This is the outer insulation of a 24 kV outdoor cable termination. It arrives stretched on a core, 46 mm across and 56 mm under the foot, and closes onto the cable. Heights are from its lower end.

- Seal on the bedded cable sheath, 37 to 46 mm across, up to 30 mm.
- Grip insulation of 18.4 to 32 mm.
- Seal on a lug barrel, 33 mm over its mastic. The barrel's mouth is at 305 mm on the thinnest cable and 275 mm on the thickest; cover its first 40 mm.
- Enclose a semiconductive cone: bore 14 mm, tail 23 mm outside from 50 mm up, rim 30.3 mm across at 142 mm.
- Allow for shortening when fitted, estimated at 19 mm on the thinnest cable and 43 mm on the thickest.
- Leakage path at least 450 mm and width at most 115 mm, both as fitted.
- Rain and sun.
- The mould is split along the body's length into two halves, which open sideways, without slides.
- 30,000 a year.

Silicone stands the weather and the long stretch. It is injected round the cone, so no air is left between them.

The 14 mm bore continues the cone's and keeps 31 % of stretch on 18.4 mm. It opens to 29.5 mm at the foot and 26.5 mm at the neck, both smaller than what they seal. The length is 377 mm. Less 19 mm, it still covers the lug to 358 mm, where 345 is needed.

The trunk is 30 mm across, which leaves 3.5 mm over the cone's tail. The cone's rim is wider than the trunk, so the first shed stands at 141 mm and buries it in its root.

Three 100 mm sheds give a path of about 548 mm as moulded and 480 mm on the thickest cable. Two would give about 430 mm. Their upper sides slope at 11°. The undersides are flat, since dished ones would lock in the mould, with a drip groove shallow enough to strip. Above the last shed the outside grows to 34 mm, to keep wall where the bore widens.

The model, in CadQuery:

```python
"""Body."""

from math import cos, radians, sin, tan
import cadquery as cq

BODY_L, FOOT_D, TRUNK_D, TRUNK_START, LIP_R = 377, 40, 30, 62, 1
FOOT_L, COLLAR_D, NECK_D = 30, 34, 35.5
COLLAR_END, NECK_START, SEAMS, SEAM_W, SEAM_H = 318, 323, (70, 325), 0.8, 0.2
SHED_D, SHED_RIM, SHED_FIRST, SHED_PITCH, SHEDS, SHED_ROOT_R = 100, 2, 141, 74, 3, 3.5
SHED_SLOPE, SHED_BLEND_R = 11, 18  # the upper side
DRIP_D, DRIP_R = 93, 0.8  # the undersides are flat with a drip groove instead of dished, so that the split mould opens
FOOT_BORE, TRUNK_BORE, NECK_BORE = 29.5, 14, 26.5
TRUNK_BORE_END, NECK_BORE_START = 262, 305
CONE_START, CONE_D, CONE_NECK, CONE_RIM_R, RIM_ANGLE = 50, 23, SHED_FIRST - 4, 2, 195
FLARE_START, FLARE_ANGLE, BELL_START, BELL_R, BELL_ANGLE = 103, 4, SHED_FIRST - 7, 30, 18
BORE = [(FOOT_BORE / 2, 0), (FOOT_BORE / 2, FOOT_L), (TRUNK_BORE / 2, CONE_START), (TRUNK_BORE / 2, FLARE_START),
        (TRUNK_BORE / 2, TRUNK_BORE_END), (NECK_BORE / 2, NECK_BORE_START), (NECK_BORE / 2, BODY_L)]


def bend(start, heading, radius, angle):
    """Middle and end of an arc that turns clockwise from the heading."""
    h = radians(heading)
    return [(start[0] + radius * (sin(h) - sin(h - a)), start[1] + radius * (cos(h - a) - cos(h)))
            for a in (radians(angle / 2), radians(angle))]


def cone_section(profile):
    flare = (BORE[3][0] + (BELL_START - FLARE_START) * tan(radians(FLARE_ANGLE)), BELL_START)
    bell = bend(flare, 90 - FLARE_ANGLE, BELL_R, BELL_ANGLE)
    rim = bend(bell[1], 90 - FLARE_ANGLE - BELL_ANGLE, CONE_RIM_R, RIM_ANGLE)
    return (
        profile.lineTo(*flare)
        .threePointArc(*bell)
        .threePointArc(*rim)
        .lineTo(CONE_D / 2, CONE_NECK)
        .lineTo(CONE_D / 2, CONE_START)
    )


def seam(r, y):
    return (r, y - SEAM_W / 2), (r + SEAM_H, y), (r, y + SEAM_W / 2)


foot, trunk, collar, neck = (d / 2 for d in (FOOT_D, TRUNK_D, COLLAR_D, NECK_D))
rim, half = (SHED_D - SHED_RIM) / 2, SHED_RIM / 2
rise = (rim - trunk) * tan(radians(SHED_SLOPE))
sheds = [SHED_FIRST + i * SHED_PITCH for i in range(SHEDS)]

profile = (
    cq.Workplane("XY")
    .moveTo(foot, FOOT_L)
    .bezier([(foot, FOOT_L + 5), (trunk, FOOT_L + 8), (trunk, TRUNK_START)], includeCurrent=True)
    .polyline(seam(trunk, SEAMS[0]), includeCurrent=True)
)
for y in sheds:
    root = collar if y == sheds[-1] else trunk
    profile = (
        profile.lineTo(trunk, y - half)
        .lineTo(DRIP_D / 2 - DRIP_R, y - half)
        .threePointArc((DRIP_D / 2, y - half + DRIP_R), (DRIP_D / 2 + DRIP_R, y - half))
        .lineTo(rim, y - half)
        .threePointArc((rim + half, y), (rim, y + half))
        .lineTo(root, y + half + (rim - root) * tan(radians(SHED_SLOPE)))
    )
profile = (
    profile.lineTo(collar, COLLAR_END)
    .spline([(neck, NECK_START)], tangents=[(0, 1), (0, 1)], includeCurrent=True)
    .polyline([*seam(neck, SEAMS[1]), (neck, BODY_L), *BORE[:2:-1]], includeCurrent=True)
)
body = (
    cone_section(profile)
    .polyline([*BORE[2::-1], (foot, 0)], includeCurrent=True)
    .close()
    .revolve(360, (0, 0, 0), (0, 1, 0))
)

for radius, level in ((SHED_ROOT_R, -half), (SHED_BLEND_R, half + rise)):
    body = (
        body.edges("%CIRCLE")
        .filter(lambda e: trunk - half < e.radius() < neck
                and any(abs(e.Center().y - y - level) < half for y in sheds))
        .fillet(radius)
    )
body = body.faces(">Y").edges(cq.selectors.RadiusNthSelector(-1)).fillet(LIP_R)

result = body
```
